- Backbone for a plastic strip that keeps wafers in a spinning cage. It also ties the cage's discs together.
- Datum: its front seat floor and the rotor's axis. The rear seat is at 469 mm; a centre ring crosses from 229.5 to 239.5. The discs are cut to suit its section.
- Radial room: from the floor of the strip's groove, at radius 115.5, to the discs' rim at 158.
- The strip slides on from the front. Its back has a groove 2 mm deep, 8 mm wide at the floor, with flanks at 60°. The groove is closed at its front end, 30 mm from the datum, and open at the strip's rear end, at 452 mm. It must be free to grow lengthwise and to drain.
- An M4 × 8 screw, 22 mm from the datum, holds the strip's front end.
- At 2,500 rpm the strip pushes outward with 1.5 kN.
- Deionised water, 80 °C. Quantity: 200 a year.

Outward bending governs, so the section is a flat bar on edge: 27 mm deep and 8 mm thick, in 316L. With the strip's push it carries about 19 N/mm, which gives 85 MPa at the rings and about 100 across the screw hole.

The strip rides on eight dovetails that stand out from the bar's inner edge, so the piece is milled from deeper stock. They are 3.5 mm high against a 2 mm groove, which holds the strip 1.5 mm off the bar. Each is only 12 mm long, at a pitch of 56 mm, so water leaves between them. They are 0.15 mm smaller than the groove on each side, so the strip slides on and can grow.

The M4 thread is 8 mm long and opens into a 4.5 mm hole that runs out through the outer edge. A blind hole would hold water. The outer corners are rounded to 1.5 mm.

The model, in OpenSCAD:

```openscad
// Retainer bar. The front seat floor is z = 0, and the rotor's axis lies 132.5 from the origin toward -X.
// PLATE_Z, TAIL_Z and SCREW_Z count from the cage's front face, which is at z = -8.

$fn = 96;

CAGE_L = 487;
FRONT_T = 10;
PLATE_T = 12;
SEAT = 2;
PLATE_Z = CAGE_L - PLATE_T;
TUBE_Z = FRONT_T - SEAT;
TUBE_L = PLATE_Z + SEAT - TUBE_Z;
BAR_W = 27;
BAR_T = 8;
BAR_CORNER = 1.5;
TAIL_H = 3.5;
TAIL_L = 12;
TAIL_ANGLE = 60;
TAIL_PLAY = 0.15;
TAIL_Z = 50;
TAIL_PITCH = 56;
TAILS = 8;
GROOVE_W = 8;
SCREW_D = 4;
SCREW_L = 8;
SCREW_Z = 30;
SCREW_CLEAR = 4.5;
eps = 0.01;

// Its profile, from the neck on x = 0 toward -X, with a root that sinks into the bar.
module dovetail() {
    wide = GROOVE_W / 2 - TAIL_PLAY;
    neck = wide - TAIL_H / tan(TAIL_ANGLE);
    polygon([
        [eps, neck], [0, neck], [-TAIL_H, wide],
        [-TAIL_H, -wide], [0, -neck], [eps, -neck]
    ]);
}

// Rounded at the two corners on +X.
module bar_profile() {
    hull() {
        translate([-BAR_W / 2, -BAR_T / 2])
            square([BAR_W - BAR_CORNER, BAR_T]);
        for (side = [-1, 1])
            translate([BAR_W / 2 - BAR_CORNER, side * (BAR_T / 2 - BAR_CORNER)])
                circle(r = BAR_CORNER);
    }
}

// Along -Z from the mouth of the counterbore on z = 0.
module screw_hole() {
    translate([0, 0, -BAR_W - eps])
        cylinder(d = SCREW_D, h = BAR_W + 2 * eps);
    translate([0, 0, -(BAR_W - SCREW_L)])
        cylinder(d = SCREW_CLEAR, h = BAR_W - SCREW_L + eps);
}

difference() {
    union() {
        linear_extrude(TUBE_L)
            bar_profile();
        for (i = [0 : TAILS - 1])
            translate([-BAR_W / 2, 0, TAIL_Z - TUBE_Z + TAIL_PITCH * i])
                linear_extrude(TAIL_L, center = true)
                    dovetail();
    }
    translate([BAR_W / 2, 0, SCREW_Z - TUBE_Z])
        rotate([0, 90, 0])
            screw_hole();
}
```
